A plain distance piece on the shaft of a door operator's hand drive.

- It sits loosely on a 19.0 mm shaft that turns at 255 rpm inside it.
- At one end it bears on a bush's flange, 32 mm across; at the other, on a flange 28.6 mm across. The flanges are 11.85 mm apart.
- It passes a push of up to 85 N between them, and slides 9 mm along the shaft with them.
- It must not rub hard on the shaft or overhang either flange.
- Dry indoor use, 3,000 pieces a year.

Only the length and a clear bore matter here, so the part is a slice of standard drawn tube: S235, 25.4 mm outside with a 3 mm wall, sawn to 11.85 mm. Nothing needs turning.

The bore comes out at 19.4 mm, which leaves 0.2 mm all round the shaft; the bronze bushes on either side do the guiding. Ordinary welded tube won't do: it has a bead inside, and its wall may be 10% too thick, which at 0.3 mm is more than the gap. The order must ask for drawn tube with no bead and a bore of at least 19.2 mm. The outside stays within the smaller flange by 1.6 mm all round.

The end face has 211 mm², so 85 N presses with 0.4 MPa, and plain steel against the bronze flanges is enough. Tumbling takes off the saw's burrs, which would otherwise score those flanges. Zinc plating keeps rust off.

The part in CadQuery (millimetres):

```python
"""Bushing."""

import cadquery as cq

INCH = 25.4
HEAVY = 3
CLUTCH_BORE = 19.05
CLUTCH_BEARING = (CLUTCH_BORE, INCH, 32, 3, 12)
WHEEL_X = 131
DISH_Z = 7
LINER = (CLUTCH_BORE, 22.23, 28.6, 1.6, 14.3)
GUIDE_X = WHEEL_X - DISH_Z - LINER[4]
RELEASE = (95, 309)
SQUARE = 9.5
HOLDER_X = RELEASE[0] - SQUARE / 2
BUSHING, BUSHING_X = (INCH, 3), HOLDER_X + HEAVY + CLUTCH_BEARING[3]
BUSHING_L = GUIDE_X - LINER[3] - BUSHING_X
bore = BUSHING[0] - 2 * BUSHING[1]
outside = BUSHING[0]
length = BUSHING_L

result = cq.Workplane("XY").circle(outside / 2).circle(bore / 2).extrude(length)
```
